- Three of these, spaced 120°, clamp a pump's stack of casing rings between the suction cup and the head.
- Load: 9.8 bar on the 94.2 mm joints parts the stack with 6.8 kN, or 2.3 kN each. Each is tightened to 2.5 kN.
- Radii are from the pump's axis, heights from the cup's underside.
- Cup and casing rings: 50.5 mm outside radius.
- The cup has a slot for each strap, 20 mm wide, from radius 42.5 to 48.3 mm. The slot's outer edge takes the pull at height 0.6 mm. Further in, the cup has a raised shoulder, rounded at 3.5 mm about a point at radius 36.2 mm, height 7 mm.
- Top: an M8 stud with a 7.2 mm shank, TIG-welded to the strap, axis at radius 54.65 mm, starting at height 168 mm. It passes through a lug whose underside is at 185 mm.
- All must pass a 142 mm hole.
- Emulsion up to 60 °C; 18,000 a year.

I blank the strap from 2.5 mm stainless 304, 18 mm wide, and bend one hook. It runs up 0.1 mm outside the casing, and 2.5 kN gives 56 MPa in the full section.

The hook is the hard place. The pull acts about 3.6 mm outside the slot's edge. Left to itself, the hook would see 2,500 × 3.6 / (18 × 2.5² / 6) = 480 MPa and uncurl. So it ends in a straight toe, 11 mm long, leaning in at 29° to the vertical. At that angle the toe lies on the cup's rounded shoulder, which props it. Being straight, it also slides in through the slot. The inside bend radius is 2.5 mm, one thickness.

At the top is a fork, 6.5 mm wide and 14 mm deep. The 7.2 mm stud sinks partly into it, so its axis is 2.8 mm from the strap's middle instead of 4.85 mm, and bends the strap less. The two prongs are the weakest straight section: 2,500 / (11.5 × 2.5) = 87 MPa in plain tension. With the remaining bending, the fork is to be tested by pulling. The strap ends 3 mm below the lug.

The part in OpenSCAD (millimetres):

```openscad
// Strap. The toe passes through the cup's slot and lies on the shoulder of its recess, which keeps the hook from uncurling:
// so propped, the strap stretches 0.15 mm under its preload. That it holds at twice the rated pressure is still to be shown by pulling.
// Heights here count from the bottom of the hook, 1.9 mm below the cup's underside.

$fn = 96;

STACK_R = 50.5;
STRAP_W = 18;
STRAP_T = 2.5;
STRAP_L = 184;
HOOK_R = 2.5;
TOE_L = 11;
TOE_LEAN = 29;
FORK_W = 6.5;
STRAP_X = STACK_R + 0.1;
STUD_Z = 170;
STUD_L = 40;

centre = [STRAP_X - HOOK_R, STRAP_T + HOOK_R];

function polar(r, angle) = r * [cos(angle), sin(angle)];

function reverse(points) = [for (i = [len(points) - 1 : -1 : 0]) points[i]];

// One face of the strap, from its top round the hook to the tip of the toe
function side(r, steps = $fn / 2) = concat(
    [[centre[0] + r, STRAP_L]],
    [for (i = [0 : steps]) centre + polar(r, (TOE_LEAN - 180) * i / steps)],
    [centre + polar(r, TOE_LEAN - 180) + polar(TOE_L, 90 + TOE_LEAN)]
);

module strap() {
    difference() {
        rotate([90, 0, 0])
            linear_extrude(height = STRAP_W, center = true)
                polygon(concat(side(HOOK_R), reverse(side(HOOK_R + STRAP_T))));
        translate([STRAP_X, 0, STUD_Z + STUD_L / 2])
            cube([3 * STRAP_T, FORK_W, STUD_L], center = true);
    }
}

strap();
```
